Please design the tray that closes a servo from below and houses its board. Datum: centre of the joint face, z up, +x toward the lead.

- Above: an aluminium case with a rebate 38.2 × 18.0, 1.2 deep, its mouth stepped out to 39.44 × 19.24, 0.45 deep. An O-ring of 0.6 cord must be carried round the joint, in this step.
- Motor: 17.0 across at x = −9, down to z = −2.4; its tags reach −4.0.
- Board: 16.2 × 15.2 × 1.0, centred at x = 9.5, underside at z = −0.4, two corners clipped by 3.6.
- Four 2 mm screws at (±17.5, ±7.4). Heads 3.8 × 1.4 bear at z = −4.4, each with an O-ring of 0.5 cord round the shank.
- Lead: a rubber grommet at the +x end, neck 6.1 wide, 2.5 high and 1.25 long, inner collar 6.9 × 3.9 × 1.1, its top at z = 1.0.
- Room: a 41 × 20.7 bay, down to z = −9.

It sees spray and dust. Yearly need: 100,000.

A tray with ledges, posts and a lip is a straight-pull moulding, here in PA6-GF30 with 0.5° of draft. It is 40.5 × 20.2, 5.9 deep, with a 1.3 floor.

The lip, 38.0 × 17.8 and 1.0 high, runs outside the screws, so the case ring seals them off as well. The motor needs a 17.2 opening, which thins the lip to 0.3 beside it: the weak spot. At the lead the lip is cut away, and the grommet's collar takes its place.

Six stepped ledges reach 0.56 under the board and locate it across the cover with 0.19 play a side. Corner reliefs 1.5 deep keep the screw heads within the underside. Their 2.8 glands squeeze the 0.5 cord to 0.4. The lead's notch is 5.8 wide and 2.3 deep, smaller than the neck both ways, so the rubber seals.

The model, in CadQuery:

```python
"""Bottom cover. The origin is the middle of its underside, 5.9 below the brief's datum; the axes point the same way."""

from math import radians, tan
import cadquery as cq

CASE_L, CASE_W, CASE_R = 40.5, 20.2, 0.8  # standard servo bay, 41 x 20.7
LOWER_JOINT_Z = 5.9
WALL = 1.3
DRAFT = 0.5
SCREW_X, SCREW_Y = 17.5, 7.4
OUTPUT_X = 10.0
ROOM_OFFSET = 1.6  # the case's rebate passes this far outside the screws' axes
ROOM_L, ROOM_W = 2 * (SCREW_X + ROOM_OFFSET), 2 * (SCREW_Y + ROOM_OFFSET)
SPIGOT_PLAY, SPIGOT_EDGE = 0.1, 0.2  # the lip's play a side in the rebate, for moulding scatter and damp; its lead-in
SPIGOT_OFFSET = ROOM_OFFSET - SPIGOT_PLAY
CORNER_OFFSET = 0.8  # all their corners are centred this far outside the screws, which leaves a wall there
MESH_1 = (0.3, 9, 46)
MESH_4 = (0.5, 10, 33)


def centres(mesh):
    return mesh[0] * (mesh[1] + mesh[2]) / 2


CENTRE_PIN_X = OUTPUT_X - centres(MESH_4)
MOTOR_X = CENTRE_PIN_X - centres(MESH_1)
SCREW_GLAND_D = 2.8
SCREW_GLAND_H = 0.65
RIM_T = 0.9
RELIEF_L, RELIEF_W, RELIEF_R, HEAD_SEAT_Z = 5.0, 4.7, 2.0, 1.5
FOOT_R = 0.5
FOOT_POST_R, SCREW_HOLE_D = 2.2, 2.1
LIP_T = 0.9
LIP_Z = 6.9
MOTOR_ROOM_D = 17.2
LEDGE_X, LEDGE_W, LEDGE_REACH, BOARD_PLAY = (4.5, 8.5, 12.5), 1.2, 0.6, 0.15
GROMMET_W = 6.1
COLLAR_W, COLLAR_H, COLLAR_T = 6.9, 3.9, 1.1
NOTCH_W = GROMMET_W - 0.3
NOTCH_Z = 3.6
BOARD_Z = 5.5
BOARD_W = 15.2
BOARD_T = 1.0


def level(z):
    return cq.Workplane("XY", origin=(0, 0, z))


def rounded_rect(length, width, radius):
    return cq.Sketch().rect(length, width).vertices().fillet(radius).reset()


def rim_section(offset):
    """The outline whose sides pass offset outside the axes of the four case screws."""
    return rounded_rect(2 * (SCREW_X + offset), 2 * (SCREW_Y + offset), offset - CORNER_OFFSET)


def room_section(length, width, radius):
    """The room's outline, which leaves a post round each case screw, run out into both walls."""
    post_x, post_y = SCREW_X - radius, SCREW_Y - radius
    return (
        cq.Sketch()
        .rect(2 * post_x, width)
        .rect(length, 2 * post_y)
        .clean()
        .vertices(cq.selectors.BoxSelector((-post_x - 0.1, -post_y - 0.1, -1), (post_x + 0.1, post_y + 0.1, 1)))
        .fillet(radius)
        .reset()
    )


room_l, room_w, ledge_y = ROOM_L - 2 * (SPIGOT_PLAY + LIP_T), ROOM_W - 2 * (SPIGOT_PLAY + LIP_T), BOARD_W / 2 - LEDGE_REACH

# Tray, rounded at its foot
cover = (
    level(LOWER_JOINT_Z)
    .placeSketch(rounded_rect(CASE_L, CASE_W, CASE_R))
    .extrude(-LOWER_JOINT_Z, taper=DRAFT)
    .edges("<Z")
    .fillet(FOOT_R)
)

# The lip enters the middle case and carries the case ring, outside the screws and all round
lip = level(LOWER_JOINT_Z).placeSketch(rim_section(SPIGOT_OFFSET)).extrude(LIP_Z - LOWER_JOINT_Z, taper=DRAFT)
cover = cover.union(lip).edges(">Z").chamfer(SPIGOT_EDGE, SPIGOT_EDGE / 2)

# Room between the screw posts, eased for the motor
room = level(LIP_Z).placeSketch(room_section(room_l, room_w, FOOT_POST_R)).extrude(WALL - LIP_Z, taper=DRAFT)
motor_room = cq.Solid.makeCone(
    MOTOR_ROOM_D / 2 - (LIP_Z - WALL) * tan(radians(DRAFT)),
    MOTOR_ROOM_D / 2,
    LIP_Z - WALL,
    pnt=cq.Vector(MOTOR_X, 0, WALL),
)
cover = cover.cut(room).cut(cq.Workplane(obj=motor_room))

# Roofs over the corner reliefs, and stepped ledges for the board
roofs = (
    level(WALL)
    .rarray(CASE_L, CASE_W, 2, 2)
    .placeSketch(rounded_rect(2 * (RELIEF_L + RIM_T), 2 * (RELIEF_W + RIM_T), RELIEF_R + RIM_T))
    .extrude(HEAD_SEAT_Z - 0.2)
    .intersect(level(WALL).placeSketch(rim_section(SPIGOT_OFFSET)).extrude(HEAD_SEAT_Z - 0.2))
)
cover = cover.union(roofs)
for y, top_z in ((ledge_y, BOARD_Z), (BOARD_W / 2 + BOARD_PLAY, BOARD_Z + BOARD_T)):
    outer_y = (room_w + LIP_T) / 2
    ledges = (
        level(WALL)
        .pushPoints([(x, sy * (y + outer_y) / 2) for x in LEDGE_X for sy in (1, -1)])
        .rect(LEDGE_W, outer_y - y)
        .extrude(top_z - WALL, taper=DRAFT)
    )
    cover = cover.union(ledges)

# Corner reliefs, screw holes and their glands
reliefs = (
    level(0)
    .rarray(CASE_L, CASE_W, 2, 2)
    .placeSketch(rounded_rect(2 * RELIEF_L, 2 * RELIEF_W, RELIEF_R))
    .extrude(HEAD_SEAT_Z)
)
screws = level(HEAD_SEAT_Z).rarray(2 * SCREW_X, 2 * SCREW_Y, 2, 2)
cover = (
    cover.cut(reliefs)
    .cut(screws.circle(SCREW_HOLE_D / 2).extrude(LIP_Z, combine=False))
    .cut(screws.circle(SCREW_GLAND_D / 2).extrude(SCREW_GLAND_H, combine=False))
)

# The grommet's notch, and room for its inner collar, which stands in for the lip there
notch = level(NOTCH_Z).box(4 * WALL, NOTCH_W, LIP_Z, centered=(True, True, False)).translate((CASE_L / 2, 0, 0))
collar_room = (
    level(LIP_Z - COLLAR_H - 0.1)
    .box(2 * COLLAR_T, COLLAR_W + 0.2, LIP_Z, centered=(True, True, False))
    .translate((SCREW_X + SPIGOT_OFFSET - COLLAR_T, 0, 0))
)
cover = cover.cut(notch).cut(collar_room)

result = cover
```
